We need the piece that couples a brush roller to its gearbox. The user slides the roller off sideways, with only 8 mm of room, and pushes it back without looking.

Measure from the gearbox's flat face, toward the roller. A round nose, 19 mm across, stands out 8.5 mm. In it turns a hexagon socket, 6.35 mm across flats at its mouth, which lies 8 mm out. The socket is 10 mm deep and narrows by 0.6° a side. The nose stands still; its opening is 13 mm across, and the socket's end in it is 9.3 mm across. Nothing but your piece stops the roller as it is pushed toward the gearbox. The roller's aluminium tube begins 2.5 mm out, with a 26 mm bore and 28 mm outside. Your piece is fixed in it for good, and must not stand out beyond the tube's outside.

Jam torque is 0.2 N m at up to 1,000 rpm, among hair and dust. 50,000 a year.

The gearbox's nose reaches into the roller, so the coupling has to sit inside a cup. I mould it in ABS, which glues well to the tube.

A 25.9 mm plug enters the tube by 8.6 mm and leaves a thin gap for glue. A 28 mm flange, 1.5 mm thick, stops it at the tube's end, flush with the tube's outside, and clears the gearbox by 1 mm. The cup is 21.5 mm across and 8 mm deep, which leaves 0.5 mm in front of the nose. With a plain floor, a roller pushed right home closes that gap, and the floor then rubs on the still nose at up to 1,000 rpm. So the floor has a collar round the hexagon, 9 mm across and 0.8 mm high: it meets the socket's end, which turns with it, while the nose is still 0.3 mm away.

From its floor rises a hexagon, 6.15 mm across flats and 8 mm long. It enters the socket by 7 mm, so it is free within the 8 mm of sideways room. A tapered tip helps it find the socket.

A 2.8 mm hole cores the hexagon from behind, so that it does not sink as it cools. With that hole, 0.2 N m gives about 5 MPa of shear.

The model, in build123d:

```python
"""Roller drive end. z = 0 is the gearbox's flat face, and the roller lies toward -z."""

from math import copysign
from build123d import *

DRAFT = 1
DEEP_DRAFT = 0.6
BIN_COVE = 1
HEX = 6
ROLLER_L = 165
TUBE_D = 28
TUBE_WALL = 1
FLANGE_T = 1.5
CUT, CENTRE = Mode.SUBTRACT, [(0, 0)]


def discs(points, d, z=0, on=Plane.XY):
    with BuildSketch(on.offset(z)) as outline:
        with Locations(*points):
            Circle(d / 2)
    return outline.sketch


def disc(d, z=0):
    return discs(CENTRE, d, z)


def hexagon(across, z):
    with BuildSketch(Plane.XY.offset(z)) as outline:
        RegularPolygon(across / 2, 6, major_radius=False)
    return outline.sketch


def drafted(sketch, height, draft=DRAFT, r=0, root=0):
    """The sketch extruded (backward if the height is negative), narrowing as it goes. r rounds its far edge; root is a fillet on to the floor that it stands on."""
    solids = []
    for face in sketch.faces():
        normal = face.normal_at()
        solid = Solid.extrude(face, normal * height)
        if draft:
            walls = [f for f in solid.faces() if abs(f.normal_at().dot(normal)) < 0.5]
            solid = solid.draft(walls, Plane(face.center(), z_dir=normal * height), draft)
        if r:
            solid = solid.fillet(r, solid.faces().sort_by(Axis((0, 0, 0), normal * height))[-1].edges())
        if root:
            solid = solid.fuse(Solid.extrude(Face(face.outer_wire().offset_2d(root + 0.1, Kind.INTERSECTION)), normal * copysign(0.5, -height))).solid()
            solid = solid.fillet(root, [e for e in solid.edges() if face.is_inside(e @ 0.5)])
        solids.append(solid)
    return solids[0] if len(solids) == 1 else Compound(solids)


def pad(sketch, height, draft=DRAFT, mode=Mode.ADD, r=0, root=0):
    add(drafted(sketch, height, draft, r, root), mode=mode)


def pocket(sketch, depth, draft=DRAFT, r=0):
    pad(sketch, depth, draft, CUT, r)


def spigot(outline, length, draft=DEEP_DRAFT):
    """Shafts or a hexagon along z, with a lead-in at the end."""
    shafts = drafted(outline, length - copysign(0.5, length), draft)
    ends = shafts.faces().group_by(Axis.Z)[-1 if length > 0 else 0]
    add([shafts, *(drafted(end, 0.5, 30) for end in ends)])


SLEEVE_Z = (-1 - FLANGE_T, -ROLLER_L + FLANGE_T)  # along the roller, in its gearbox's frame


def roller_plug(z, way):
    pad(disc(TUBE_D, z), -way * FLANGE_T, 0)
    spigot(disc(TUBE_D - 2 * TUBE_WALL - 0.1, z), way * 8.6)


z = SLEEVE_Z[0]
with BuildPart() as end:
    roller_plug(z, -1)
    pocket(disc(21.5, z + FLANGE_T), -8, r=BIN_COVE)
    spigot(hexagon(HEX + 0.15, z - 6.5), FLANGE_T + 6.5)
    pad(disc(9, z - 6.5), 0.8)  # this collar meets the turning socket before the floor meets the still nose
    pocket(disc(2.8, z - 8.6), 8)

result = end.part
```
